The lever sits on top of a steering kingpin. A spring pulls on it, it ends the steering at 60° each way, and it trips a switch. The datum is the kingpin's axis; angles are from the stop dog, anticlockwise positive, seen from above.

- The pin is 30 mm with two flats 20 mm apart, square to the dog's direction. It ends 11.5 mm above the lever's seat, and a screw with a washer clamps the lever down.
- Dog: 16 mm bar, 70 mm out at 0°. At 60° of steer it meets one of two fixed 30 mm posts, which stand 76 mm out and, steered straight, at ±77.5°. They end 10 mm under the lever.
- Spring stud: 16 mm, 70 mm out at 30°.
- A flat inductive switch faces the underside, 2 mm below, 76 mm out. Steered straight, its middle is at -77.5°. It must be covered from about 26° of right (clockwise) steer to the end.

Fixed weights stand 95 mm from the axis. A user can slam it into a stop with 205 N m. 250 a year.

Dog, stud and switch all lie in one plane, so the lever is a single laser-cut plate. It is 12 mm thick: 0.5 mm more than the pin stands up, so the screw clamps the lever and not the pin.

The flats decide the material. Each is 22.4 mm long, and the hole has 0.5 mm of play on them. A slam of 205 N m overcomes the screw's grip, so the lever turns up to 1.3° from its middle position and bears on the flats' edges alone. There the steel yields until a wide enough strip bears: 2.5 mm in S355, pressed in by about 0.07 mm, against 4.2 mm and 0.15 mm in mild steel at 235 MPa. The dents let the lever turn on, to 1.7° in S355 and 2.1° in mild steel. S355 is right, but the steering can end up to 1.7° late. To end it at 60°, the hole must be cut narrower and its flats milled to 20.1 mm, which leaves about 0.3°.

The outline is a fan of 86 mm radius, 9 mm clear of the weights. Its leading edge is at -51.5°, so it stands over the switch's middle at 26° of right steer and covers it from there to the stop. Dog and stud are welded into 16.3 mm holes with 20 mm of plate between them. The lever is zinc plated.

The model, in OpenSCAD:

```openscad
// Steering lever. A fan with the dog on x. Its leading edge covers the corner switch.

$fn = 96;

STEER_LOCK = 60;
KINGPIN_D = 30;
KINGPIN_FLATS = 20;
LEVER_T = 12;
LEVER_R = 70;
LEVER_W = 32;
LEVER_PLAY = 0.5;
STUD_ANGLE = 30;
STOP_D = 30;
STOP_R = 76;
STUD_D = 16;
CORNER_ANGLE = 26;
FILLET_R = 5;
eps = 0.01;

function polar(r, angle) = [r * cos(angle), r * sin(angle)];

STOP_ANGLE = STEER_LOCK + acos((pow(LEVER_R, 2) + pow(STOP_R, 2) - pow((STUD_D + STOP_D) / 2, 2)) / (2 * LEVER_R * STOP_R));

stud = polar(LEVER_R, STUD_ANGLE);
edge = CORNER_ANGLE - STOP_ANGLE;

// A pie slice from the origin, between two angles.
module sector(r, from, to) {
    polygon(concat([[0, 0]],
        [for (i = [0 : $fn]) polar(r, from + (to - from) * i / $fn)]));
}

// A bar with round ends, from the origin out to a length at that angle.
module link(length, angle, width) {
    rotate(angle)
        hull() {
            circle(d = width);
            translate([length, 0])
                circle(d = width);
        }
}

module outline() {
    // Round the leading tip, then the inner corners at the hub.
    offset(r = FILLET_R) offset(delta = -FILLET_R)
        offset(r = -FILLET_R) offset(delta = FILLET_R)
            union() {
                sector(LEVER_R + LEVER_W / 2, edge, STUD_ANGLE);
                circle(KINGPIN_D / 2 + 13);
                link(LEVER_R, STUD_ANGLE, LEVER_W);
            }
}

module kingpin_bore() {
    intersection() {
        circle(d = KINGPIN_D + LEVER_PLAY);
        square([KINGPIN_FLATS + LEVER_PLAY, 2 * KINGPIN_D], center = true);
    }
}

module lever() {
    difference() {
        linear_extrude(LEVER_T)
            outline();
        translate([0, 0, -eps])
            linear_extrude(LEVER_T + 2 * eps) {
                kingpin_bore();
                for (at = [[LEVER_R, 0], stud])
                    translate(at)
                        circle(d = STUD_D + 0.3);
            }
    }
}

lever();
```
